- Carries a robot arm's pitch drive, and is itself turned by the yaw drive below.
- Datum: centre of the pitch axis; y along it, z up, x ahead.
- Pitch drive: 58 mm across, from y = -29 to 21, put in from +y. Front face: four M3 threads and two 3 mm dowels on a 52 mm circle; the middle 40.4 mm turns.
- Yaw flange: face at z = -50.5, 35 mm spigot 1.9 high, six M3 threads on a 20 mm circle, three 6 mm pins on a 25.2 mm circle, 4.5 high. Its screws are tightened from above.
- Thrust bearing 45 x 65 mm, top at z = -41.7; fixed base below z = -43, with a 65.2 mm recess down to z = -47.5 and a 42 mm hole on through to the yaw drive.
- Fork ears turn past y = ±32.5; over the neck they and their covers keep above z = -31.5.
- The folded arm's pad lands at x = -30, z = -32.5.
- A lead enters from behind at z = -37.5 and goes to the pitch drive's rear.
- 36 N m peak about either axis.
- 200 a year.

Two drives meet here at right angles, so the shape is a barrel on a round neck, milled in one piece from 6061. A joint between them would have to carry the full 36 N m.

The barrel is 62 mm across and 64 mm long, 0.5 mm clear of each ear. Its 58.2 mm bore is open at +y and ends in a 3 mm wall for the drive's screws and dowels.

The neck is 68 mm across, wide enough to cover the thrust bearing, and its top is the deck for the folded arm's pad. Underneath, a 44.8 mm pilot centres the bearing, and a boss fits over the spigot. The three pins take the yaw torque: 36 / (3 x 0.0126) = 950 N each, about 70 MPa in their holes.

A 32 mm well through the barrel's top lets a driver reach the six flange screws. The lead enters by a 6 mm hole and climbs a 7 mm slot.

The part in build123d (millimetres):

```python
"""Shoulder."""

import math
from dataclasses import dataclass
from build123d import *

CLEAR = {2: 2.2, 2.5: 2.7, 3: 3.2, 4: 4.3, 5: 5.5, 8: 9}
SUNK_HEAD = 2.24  # times the thread, ISO 10642
LEAD_IN = 0.3
PUSH_FIT = 0.02  # over dowels, and round pilots, ring gears and bearing rings that float
DOWEL = 3
SLIP = 0.06


@dataclass(frozen=True)
class Drive:
    """One size of joint. Along its axis z = 0 is the mounting face, and +z points to the output."""

    tag: str
    od: float
    length: float
    bolt_circle: float
    screw: float
    dowels: tuple  # angles of those that clock the case and take its torque
    hub: float  # bore of the crossed roller bearing
    hub_circle: float
    planet_teeth: int
    face: float  # width of the output stage's planets and their needle cups
    planet_bearing: tuple  # of the first stage: bore, outside, width
    pin: float  # of the output stage
    needle_od: float
    ring_od: float
    stack: float
    tooth: float  # of the stator
    bridge_x: float  # the driver's power stage
    phase_x: float  # where the motor's leads are soldered to the driver
    post: float  # carries the stator and takes its heat away
    board: float
    flange: float  # wall of the link that the cartridge is screwed to
    barrel: float  # outside of that link
    half: float  # half the barrel's length
    neck: float
    drop: float  # from the barrel's axis to the face of the cartridge that turns it
    sink: float  # how far a thrust bearing under the neck is let into the link before
    web: float  # radius between barrel and neck
    lead_angle: float  # where the driver's sockets point, about the barrel
    idler: tuple  # bore, outside, width
    plug: str
    torque: float  # N m of the motor without end
    amps: float  # in each phase at that torque
    rated: float  # N m at the output: torque x ratio x 0.92, rounded down
    peak: float

    @property
    def ring_teeth(self):
        return SUN_TEETH + 2 * self.planet_teeth

    @property
    def stage(self):
        return 1 + self.ring_teeth / SUN_TEETH

    @property
    def orbit(self):
        return MODULE * (SUN_TEETH + self.planet_teeth) / 2

    @property
    def head_z(self):
        return PLANET_Z - self.face - PLANET_FLOAT

    @property
    def carrier_z(self):
        return self.head_z - PIN_HEAD_T - END_PLAY

    @property
    def first_planet_z(self):
        return self.carrier_z - CARRIER_T - END_PLAY

    @property
    def shield_z(self):
        return self.first_planet_z - self.planet_bearing[2] - 2 * END_PLAY

    @property
    def back_z(self):
        return self.shield_z - SHIELD_T

    @property
    def split_z(self):
        return self.back_z + LAP

    @property
    def disc_z(self):
        return self.back_z - 2 * END_PLAY

    @property
    def post_z(self):
        return self.disc_z - DISC_HUB - 0.3

    @property
    def lip_z(self):
        return self.post_z - 2 * ROTOR_BEARING[2] - SPACER_L

    @property
    def magnet_z(self):
        return ENCODER_GAP + ENCODER_MAGNET[1] - self.length

    @property
    def rod(self):
        return math.floor(self.length - 3)

    @property
    def first_pin(self):
        return self.planet_bearing[0], round(CARRIER_T + END_PLAY / 2 + self.planet_bearing[2], 1)

    @property
    def iron_z(self):
        return self.disc_z - DISC_T - 0.5 - WINDING

    @property
    def motor_bore(self):
        return self.od - 2 * MOTOR_WALL

    @property
    def rotor(self):
        return self.motor_bore - 1

    @property
    def stator(self):
        return self.rotor - 2 * (YOKE_T + MAGNET_T + AIR_GAP)

    @property
    def well(self):
        return self.hub - 3 if self.pin > 3 else self.hub - 2

    @property
    def cap_h(self):
        return 2 * self.half - self.flange - self.length

    @property
    def board_screws(self):
        return [(0, way * (self.board / 2 - 3)) for way in (1, -1)]


LARGE = Drive("L", od=58, length=50, bolt_circle=52, screw=3, dowels=(0, 165), hub=35, hub_circle=20,
              planet_teeth=45, face=9, planet_bearing=(4, 9, 4), pin=6, needle_od=10, ring_od=46.5, stack=15, tooth=4, bridge_x=8.5, phase_x=16.6, post=15,
              board=45, flange=3, barrel=62, half=32, neck=68, drop=50.5, sink=4.5, web=5.2, lead_angle=-90, idler=(35, 44, 5),
              plug="XH", torque=0.58, amps=3.8, rated=26, peak=36)
MODULE, SUN_TEETH = 0.4, 18
INNER_LAND, OUTER_LAND = 4, 7  # what bears on the inner and the outer ring of the crossed roller bearing, over its bore
RING_Z = -6.5
MOTOR_WALL, LAP = 2, 8  # the motor housing is a sleeve over the bearing housing
END_PLAY = 0.2
HUB_BACK = RING_Z - END_PLAY
THRUST_PLATE_T, PLANET_FLOAT = 0.3, 0.05  # an output planet runs between a hard plate and the head of its pin
PLANET_Z = HUB_BACK - THRUST_PLATE_T - PLANET_FLOAT
PIN_HEAD_T = 0.6
HUB_PROUD = 2
HUB_FLOOR = 5
HUB_SCREW_SPREAD = 22  # a pair of screws stands between each two pins
CARRIER_T = 2.4
SHIELD_T = 0.3
DISC_T = 2
DISC_HUB = 3.5
YOKE_T, MAGNET_T, AIR_GAP = 1.6, 1.5, 0.4
WINDING = 1.5
ROTOR_BEARING = (4, 9, 4)
SPACER_L = 4
ENCODER_MAGNET = (5, 2.5)  # a solid disc: 100 mT at the sensor
ENCODER_GAP = 2  # magnet to board
GAP = 0.5  # between links that turn against each other
BORE_PLAY = 0.2  # round a cartridge, filled with thermal paste
THRUST = (45, 65)
SHIM_T = 0.8
GROMMET_D = 6
NECK_LEAD_Y, NECK_LEAD_Z = 13, -37.5


def polar(r, angle):
    return r * math.cos(math.radians(angle)), r * math.sin(math.radians(angle))


def circle_of(d, count, first=0):
    return [polar(d / 2, first + 360 * k / count) for k in range(count)]


def dowels(s, turn=0):
    return [polar(s.bolt_circle / 2, angle + turn) for angle in s.dowels]


def mounts(s, turn=0):
    return circle_of(s.bolt_circle, 4, 45 + turn)


def hub_screws(s):
    return [spot for way in (1, -1) for spot in circle_of(s.hub_circle, 3, 60 + way * HUB_SCREW_SPREAD)]


def pins(s):
    return circle_of(2 * s.orbit, 3)


def top(z):
    return Plane.XY.offset(z)


def under(z):
    """Looks down; its y runs backwards."""
    return Plane((0, 0, z), (1, 0, 0), (0, 0, -1))


def near(y):
    """Looks toward -y from that far on the -y side; its axes are x and z."""
    return Plane.XZ.offset(y)


def far(y):
    """Looks toward +y; its axes are x and -z."""
    return Plane((0, y, 0), (1, 0, 0), (0, 1, 0))


def radial(r, angle, z):
    """Looks outward from the z axis."""
    return Plane((*polar(r, angle), z), (0, 0, 1), (*polar(1, angle), 0))


def outline(*corners):
    """A polygon of (x, y) or (x, y, radius) corners."""
    with BuildSketch() as sketch:
        Polygon(*[c[:2] for c in corners], align=None)
        for x, y, r in (c for c in corners if len(c) > 2):
            fillet(sketch.vertices().sort_by_distance((x, y, 0))[0], r)
    return sketch.sketch


def oblong(x0, x1, y0, y1, r=0):
    return outline(*[(x, y, r) if r else (x, y) for x, y in ((x0, y0), (x1, y0), (x1, y1), (x0, y1))])


def disc(d, bore=0):
    with BuildSketch() as sketch:
        Circle(d / 2)
        if bore:
            Circle(bore / 2, mode=Mode.SUBTRACT)
    return sketch.sketch


def pad(plane, sketch, height, mode=Mode.ADD):
    """Extrudes a sketch from a plane; a negative height goes in."""
    return extrude(plane * sketch, abs(height), dir=plane.z_dir * math.copysign(1, height), mode=mode)


def pocket(plane, sketch, depth):
    pad(plane, sketch, -depth, Mode.SUBTRACT)


def spun(profile):
    """The solid of an (r, z) profile."""
    return Solid.revolve(Face(Wire.make_polygon([(r, 0, z) for r, z in profile])), 360, Axis.Z)


def turn(*profile):
    """Revolves (diameter, z) or (diameter, z, chamfer) corners about z."""
    with BuildSketch() as section:
        Polygon(*[(c[0] / 2, c[1]) for c in profile], align=None)
        for d, z, size in (c for c in profile if len(c) > 2):
            chamfer(section.vertices().sort_by_distance((d / 2, z, 0))[0], size)
    revolve(Plane.XZ * section.sketch, Axis.Z)


def bores(plane, spots, profile):
    tool = spun([(0, profile[0][1]), *profile, (0, profile[-1][1])])
    add([plane.location * Pos(x, y) * tool for x, y in spots], mode=Mode.SUBTRACT)


def holes(plane, spots, d, depth):
    bores(plane, spots, [(d / 2, 0), (d / 2, -depth)])


def seat(plane, d, depth):
    """A bore with its lead-in."""
    bores(plane, [(0, 0)], [(d / 2 + LEAD_IN, 0), (d / 2, -LEAD_IN), (d / 2, -depth)])


def sunk(plane, spots, m, depth, below=0):
    """Clearance holes for countersunk heads."""
    head, r = SUNK_HEAD * m / 2 + below, CLEAR[m] / 2
    bores(plane, spots, [(head, 0), (r, r - head), (r, -depth)])


def output_mount(s, face):
    """The boss by which a link sits on a cartridge's output hub and clamps its bearing's inner ring."""
    pad(face, disc(s.hub + INNER_LAND), s.flange + GAP)
    seat(Plane(face.origin, face.x_dir, -face.z_dir), s.hub + SLIP, HUB_PROUD)
    holes(face.offset(HUB_FLOOR), hub_screws(s), CLEAR[s.screw], HUB_FLOOR)
    holes(face.offset(HUB_FLOOR), pins(s), s.pin + PUSH_FIT, HUB_FLOOR)


def front_wall(s, face, turned, below=0):
    """The holes of the wall that a cartridge is screwed and dowelled to; it clamps the bearing's outer ring."""
    holes(face.offset(s.flange), [(0, 0)], s.hub + OUTER_LAND, s.flange)
    sunk(face.offset(s.flange), mounts(s, turned), s.screw, s.flange, below)
    holes(face.offset(s.flange), dowels(s, turned), DOWEL + PUSH_FIT, s.flange)


NECK_INLET = radial(LARGE.neck / 2, 180, NECK_LEAD_Z)


def barrel_on_neck(s):
    """A barrel along y for one cartridge, on a round neck that the cartridge before it turns."""
    r, sole = s.barrel / 2, s.flange + s.sink + GAP - s.drop
    deck = -r - 1.5
    web_x = math.sqrt((r + s.web) ** 2 - (deck + s.web) ** 2)
    with BuildSketch() as side:
        Polygon((-web_x, deck), (web_x, deck), (web_x, deck + s.web), (0, 0), (-web_x, deck + s.web), align=None)
        with Locations((web_x, deck + s.web), (-web_x, deck + s.web)):
            Circle(s.web, mode=Mode.SUBTRACT)
        Circle(r)
    pad(near(s.half), side.sketch, -2 * s.half)
    pad(top(sole), disc(s.neck), deck - sole)
    pocket(under(sole), disc(2 * s.neck, s.neck), deck - sole + 1.2)
    seat(far(s.half), s.od + BORE_PLAY, 2 * s.half - s.flange)
    front_wall(s, near(s.half - s.flange), s.lead_angle)
    if s.sink:
        pilot = THRUST[0] - BORE_PLAY
        turn((0, sole), (pilot, sole), (pilot, sole - s.sink, LEAD_IN), (0, sole - s.sink))
        pocket(under(sole), disc(THRUST[1] + GAP, pilot), SHIM_T)
    output_mount(s, top(-s.drop))
    holes(top(r), [(0, 0)], s.well, r + s.drop - HUB_FLOOR)  # a driver reaches the hub's screws through the top


s = LARGE
with BuildPart() as part:
    barrel_on_neck(s)
    pocket(far(s.neck / 2), oblong(-3.5, 3.5, 0, -NECK_LEAD_Z, 3.2), s.neck / 2 - NECK_LEAD_Y)  # way for the lead
    holes(NECK_INLET, [(0, 0)], GROMMET_D, (s.neck - s.well) / 2 + 1)

result = part.part
```
